- Leads leave a drone's arm tube through a hole and enter the speed controller on top. This part keeps the metal edge from cutting them.
- Datum: tube axis, z up toward the controller.
- The tube is 30 mm across with a 1.5 mm wall. A 20 mm hole goes through its top and through the mount that lies on it.
- Because the tube is round, the hole's inner edge dips to z = 9 at the sides.
- The controller's underside is at z = 18.
- Leads: two of 4 mm, one of 3.2 mm, two of 1.4 mm.
- They already carry a plug of 15.6 x 8.2 mm, which has passed the hole, when this part goes in.
- It must stay in place under vibration.
- 12,000 a year.

A soft ring between the leads and the edge is all that is needed. EPDM tube sawn into lengths makes it without a mould, even for 12,000 a year.

The outside is 21 mm for a 20 mm hole, so the bush is squeezed and holds itself. The wall is 2.5 mm, which leaves a bore of about 15 mm once fitted, with room for the five leads side by side.

The length follows from the round tube. From the controller's underside at z = 18, a 10 mm bush reaches down to z = 8, which is 1 mm past the lowest part of the hole's edge. The controller above keeps it from working out.

The plug does not pass the bore. A knife cut along one side, not drawn, lets the bush go round the leads after the plug is through.

The part in CadQuery (millimetres):

```python
"""Wire bush. Its axis is x, which points down into the arm tube: x = 0 is the end under the controller, at the brief's z = 18, and x = 10 is at z = 8."""

import cadquery as cq

BUSH_D = 21
BUSH_WALL = 2.5
BUSH_L = 10

result = (
    cq.Workplane("YZ")
    .circle(BUSH_D / 2)
    .circle(BUSH_D / 2 - BUSH_WALL)
    .extrude(BUSH_L)
)
```
